- Job: give a G1 pipe thread to sheet and pipe that are too thin to hold one.
- Three places in each press:
  - under an oil tank's floor, 6.35 mm thick, with a 36 mm hole;
  - under a conveyor trough's floor, 3.04 mm thick, with a 36 mm hole;
  - on the open end of an upright pipe, 63.5 mm outside with a 3.2 mm wall.
- The two floors take a drain plug with 12 mm of thread. The pipe takes an elbow with 18 mm. Both have 41 mm hexagons; the plug seals on the face with a ring.
- Both floors lie 102 mm above the ground, and a plug head 14 mm high must still be reached.
- Oil or coolant at no more than tank pressure.
- 120 a year.

One piece should serve all three places, so it is a plain disc: 70 mm across, 15.88 mm thick, with a G1 thread right through.

The pipe sets the diameter. On a 63.5 mm pipe, 70 mm leaves a ledge of about 3 mm all round for the fillet weld. On the floors the disc laps the 36 mm hole by 17 mm, and a 41 mm hexagon has a full face to seal on.

The thickness gives nearly seven turns of thread at 2.309 mm pitch, more than the plug's 12 mm can use. The elbow's longer thread runs on into the pipe. Under the floors, boss and plug head take 30 mm of the 102.

It is laser-cut from S235, which welds to sheet and pipe without preparation. The thread is tapped after welding, so heat can't pull it out of round.

CAD program (CadQuery, mm):

```python
"""Port boss."""

import cadquery as cq

T16 = 15.88
G1 = 33.25  # ISO 228 pipe port

result = cq.Workplane("XY").circle(70 / 2).circle(G1 / 2).extrude(T16)
```
